To draw up 5000 µL, a pipette's piston must displace 5100 µL of air in 22.5 mm, in motor steps of 0.02 mm that move no more than 5 µL each. It hangs on a 13 mm pot magnet rated at 60 N and slides through a greased 16.5 x 2 mm O-ring that stays still in a 20.4 mm gland, with an estimated drag of 10 N, or 19 N at worst. From the magnet's face at zero volume, the gland lies 22.5 to 24.9 mm toward the motor, the 17.4 mm chamber begins to narrow 5.7 mm toward the tip, and a fixed spigot ends 56 mm toward the motor; the piston travels 3.5 mm tipward and 23 mm back. Users take it off by hand and steam it at 121 °C for 20 minutes, and 10,000 are needed yearly.

The diameter follows from the dose: 17 mm sweeps 227 µL per mm, so 22.5 mm gives 5100 µL and one step 4.5 µL. It also squeezes the ring by 15%, as (20.4 - 17)/2 leaves 1.7 mm for 2 mm of rubber.

The magnet needs magnetic steel and the steam needs stainless, so I chose 430. The piston is turned, then ground on the outside, where the ring has to seal.

It is a cup with a 15 mm bore, which leaves 1 mm round the magnet for the piston to centre itself in the seal. The flat 2 mm floor stops 5.7 - 3.5 - 2 = 0.2 mm before the chamber narrows.

The length of 33 mm covers the 1.5 mm lead-in, 26.5 mm of travel and the 2.4 mm gland. At the top of its travel it stays 2 mm short of the spigot. The lead-in takes 0.6 mm off the radius, so the edge does not cut the ring.

The part in build123d (millimetres):

```python
"""Piston. A ground, polished and greased cup of magnetic stainless steel. Its floor hangs on the pot magnet without backlash, free to turn and to centre in the seal. Z runs toward the motor from the floor's outer face, so the magnet's face is at z = 2"""

from build123d import *

PISTON_D = 17
PISTON_L = 33
PISTON_BORE = 15
PISTON_FLOOR = 2
PISTON_LEAD = (0.6, 1.5)  # eases it into the O-ring: off the radius, long


def turned(outline):
    """A round piece along Z from its half outline (radius, z)."""
    with BuildPart(mode=Mode.PRIVATE) as piece:
        with BuildSketch(Plane.XZ):
            Polygon(*outline, align=None)
        revolve()
    return piece.part


r, bore = PISTON_D / 2, PISTON_BORE / 2

result = turned([(0, 0), (r - PISTON_LEAD[0], 0), (r, PISTON_LEAD[1]), (r, PISTON_L - 0.3), (r - 0.3, PISTON_L), (bore, PISTON_L), (bore, PISTON_FLOOR), (0, PISTON_FLOOR)])
```
